The barrel of an oil cylinder that gives a tool changer's arm its half turn.

- Piston: for a 50 mm bore, body 38 long, stroke 114. It carries a rubber seal and a magnet.
- At each end a cover enters the barrel with a 49.94 mm spigot, 10 long. A 46 x 2.5 O-ring sits in a 46 mm groove halfway along it. The spigots' ends leave the piston 114 mm. It stops against the head cover's spigot; toward the rod end, the rack on its rod meets a cap first, after 113.1 mm.
- The barrel's ends are clamped between the covers' shoulders, which are 60 across.
- Four 10 mm tie rods run alongside on a 53 mm square.
- Reed switches strapped round the outside, with a 0.6 mm band, must sense the magnet.
- Oil at 35 bar, with peaks near 70 bar when the piston brakes.
- Coolant mist outside; 200 barrels a year.

The switches have to sense a magnet through the wall, which rules out ordinary steel: it would screen the field. Aluminium 6061-T6 lets it through and is strong enough. With a 5 mm wall the 70 bar peak gives 7 x 25 / 5 = 35 MPa.

That wall makes the outside 60 mm, the same as the covers' shoulders. The tie rods' inner sides lie 32.5 mm from the axis, so 2.5 mm is left for the switch band.

The length adds up from what is inside: two spigots of 10, the piston's 38 and the stroke of 114 make 172 mm.

Each O-ring stands 51 mm across before it enters. The bore therefore opens to 51.5 mm at both ends and narrows to 50 over 2 mm, so the ring is squeezed gradually and not cut. The barrel is turned, and its bore honed for the sliding seal. Bare aluminium would still score under the seal and pit in the coolant mist, so the barrel must be hard-anodised all over, 0.03 mm thick. Half of that grows outward from each surface, so the bore is honed to 50.03 mm first and closes to 50.

The part in build123d (millimetres):

```python
"""Long tube."""

from build123d import *

LONG = 114  # stroke of the long cylinder: its rack meets the cap first
TUBE_D = 60
CYLINDER_BORE = 50
COVER_SPIGOT = 10
PISTON_L = 38


def tube_length(stroke):
    return 2 * COVER_SPIGOT + PISTON_L + stroke


def land(d, start, end, first=0.0, last=0.0):
    """One diameter with a chamfer at each end; negative chamfers open a bore."""
    return [(d - 2 * first, start)] * bool(first) + [(d, start + abs(first)), (d, end - abs(last))] + [(d - 2 * last, end)] * bool(last)


def tube_outline(stroke):
    length, mouth = tube_length(stroke), CYLINDER_BORE + 1.5
    return land(TUBE_D, 0, length), [(mouth, 0), (CYLINDER_BORE, 2), (CYLINDER_BORE, length - 2), (mouth, length)]


def half_section(outside, inside=None):
    """The face that a turned outline is revolved from."""
    inside = inside or [(0, outside[0][1]), (0, outside[-1][1])]
    with BuildSketch(Plane.XZ) as sketch:
        Polygon(*[(d / 2, z) for d, z in outside + inside[::-1]], align=None)
    return sketch.sketch


def make_turned(outside, inside=None):
    with BuildPart() as part:
        revolve(half_section(outside, inside))
    return part.part


stroke = LONG

result = make_turned(*tube_outline(stroke))
```
